The user of a dividing head pulls this handle to free a spring pin, then winds the crank round by it. Hands are often oily.

**Requirements**
- A fixed sleeve, 14 mm in diameter, stands 42 mm out from the crank arm. The handle slides and turns on it.
- With the pin home, the handle must rest on the sleeve's outer end, which sets the pin's depth.
- The pin's stem is 5.96 mm in diameter and stands 23 mm beyond the sleeve's end. It has a 3 mm cross hole 17 mm beyond that end, for a spring pin 20 mm long.
- The pull is 9 mm long and takes under 20 N.
- Winding may put 80 N sideways on the handle, with the pin pulled out.
- Chips must not reach the sleeve's outer end, and the cross pin must not catch the fingers.
- The machine table comes within 19 mm of the handle's axis.
- Quantity: 1,500 a year.

Oily fingers need something to pull against. The handle is 21 mm in diameter and swells to 24 mm at its outer end, so the fingers hook behind the step. That larger part has a diamond knurl, and its end is rounded to 3.5 mm for the palm.

A sideways push should go into the sleeve, not into the thin stem. The inner end is therefore bored 14.25 mm for a depth of 28.5 mm. With the pin pulled out 9 mm, 19.5 mm still overlaps the sleeve and keeps its end covered from chips. The 0.25 mm of clearance lets the handle turn on the sleeve as the crank goes round, so it stays still in the hand.

At its lowest the handle clears the table by only 7 mm, and a finger needs 25 mm. A slimmer handle can't cure that, as even the bare sleeve would leave just 12 mm. The head's manual therefore carries this warning: "Hold the handle from above, with your fingers on its sides and none beneath. At the bottom of its turn it passes 7 mm above the table and can crush a finger." Since the handle turns on the sleeve, the hand can stay that way all round.

The floor of that bore lands on the sleeve's end and sets the pin's depth. Beyond it, a 6 mm bore takes the stem.

The cross hole passes through the 24 mm part, so the 20 mm spring pin sits 2 mm below the surface at each end. The grip is 52 mm long overall, turned from 11SMnPb30 bar, drilled and blackened.

CAD program (OpenSCAD, mm):

```openscad
// Grip. Diamond knurl on the large diameter.
// z runs outward from the crank arm's inner face. The arm is 11 mm thick, so the sleeve that stands 42 mm out from it ends at z = 53.

$fn = 96;

BARREL_D = 14;
BARREL_L = 53;
STEM = 6;
GRIP_Z = 24.5;
GRIP_END = 76.5;
GRIP_D = 21;
KNURL_D = 24;
KNURL_Z = 60;
CROSS_Z = 70;
ROLL_PIN = 3;

BORE_D = BARREL_D + 0.25;
BORE_CHAMFER = 0.3;
GRIP_CHAMFER = 0.8;
END_FILLET = 3.5;

module section() {
    polygon(concat(
        [
            [BORE_D / 2, GRIP_Z + BORE_CHAMFER],
            [BORE_D / 2 + BORE_CHAMFER, GRIP_Z],
            [GRIP_D / 2 - GRIP_CHAMFER, GRIP_Z],
            [GRIP_D / 2, GRIP_Z + GRIP_CHAMFER],
            [GRIP_D / 2, KNURL_Z - 2.5],
            [KNURL_D / 2, KNURL_Z]
        ],
        [for (i = [0 : 24]) let (a = i * 90 / 24)
            [KNURL_D / 2 - END_FILLET + END_FILLET * cos(a),
             GRIP_END - END_FILLET + END_FILLET * sin(a)]],
        [
            [STEM / 2, GRIP_END],
            [STEM / 2, BARREL_L],
            [BORE_D / 2, BARREL_L]
        ]
    ));
}

module cross_hole(d, z) {
    translate([0, 0, z])
        rotate([0, 90, 0])
            cylinder(d = ROLL_PIN, h = d + 2, center = true);
}

difference() {
    rotate_extrude() section();
    cross_hole(KNURL_D, CROSS_Z);
}
```
